The upper landing bearing of a levitated shaft, 62 mm outside and 40 mm inside, sits flush in the top of a column 104 mm across, and this part stops it from climbing out. Measured up from the column's top, which has four M4 holes 11 mm deep on a 74 mm circle, a shaft flange 60 mm across spins at 4 mm and can drop by 0.15 mm, while the rotor's underside, out to 100 mm across, stays above 13 mm. The bearing takes sideways loads only, its inner ring must spin freely when the shaft lands, purge nitrogen rises through it, and 400 pumps are made a year.

Only 4 mm separates the column from the spinning flange, so the retainer is a flat ring 2.5 mm thick. With the shaft fully dropped, 1.35 mm of air is left. The bearing does not push along its axis, so this thickness has little to carry.

The 56 mm bore laps 3 mm over the bearing's outer edge. It stays 8 mm clear of the 40 mm inner bore, which leaves the inner ring free and the nitrogen a way up.

Screw heads on the ring stand 6.5 mm above the column, higher than the flange's underside. They must therefore lie outside it: on the 74 mm circle, 7 mm heads clear the flange by 3.5 mm. The ring is 86 mm across, which leaves 3.75 mm of metal beyond the 4.5 mm holes.

Outline, bore and holes are all plain cuts through sheet, so a laser makes the whole part from 304. It is then tumbled and passivated.

The part in build123d (millimetres):

```python
"""Bearing retainer."""

from types import SimpleNamespace as Sizes
from build123d import *

RETAINER_SCREWS = Sizes(m=4, r=37, n=4, start=45)
CLEAR = {3: 3.7, 4: 4.5, 5: 5.5, 6: 6.6, 8: 9, 10: 11}
RETAINER_R, RETAINER_BORE_R, RETAINER_T = 43, 28, 2.5


def circle(screws, z=0):
    return [Rot(0, 0, screws.start + k * 360 / screws.n) * Pos(screws.r, 0, z) for k in range(screws.n)]


def clear_holes(screws):
    with Locations(*circle(screws)):
        Hole(CLEAR[screws.m] / 2)


UP = (Align.CENTER, Align.CENTER, Align.MIN)
bore = RETAINER_BORE_R
r = RETAINER_R
t = RETAINER_T
screws = RETAINER_SCREWS

with BuildPart() as part:
    Cylinder(r, t, align=UP)
    if bore:
        Hole(bore)
    clear_holes(screws)

result = part.part
```
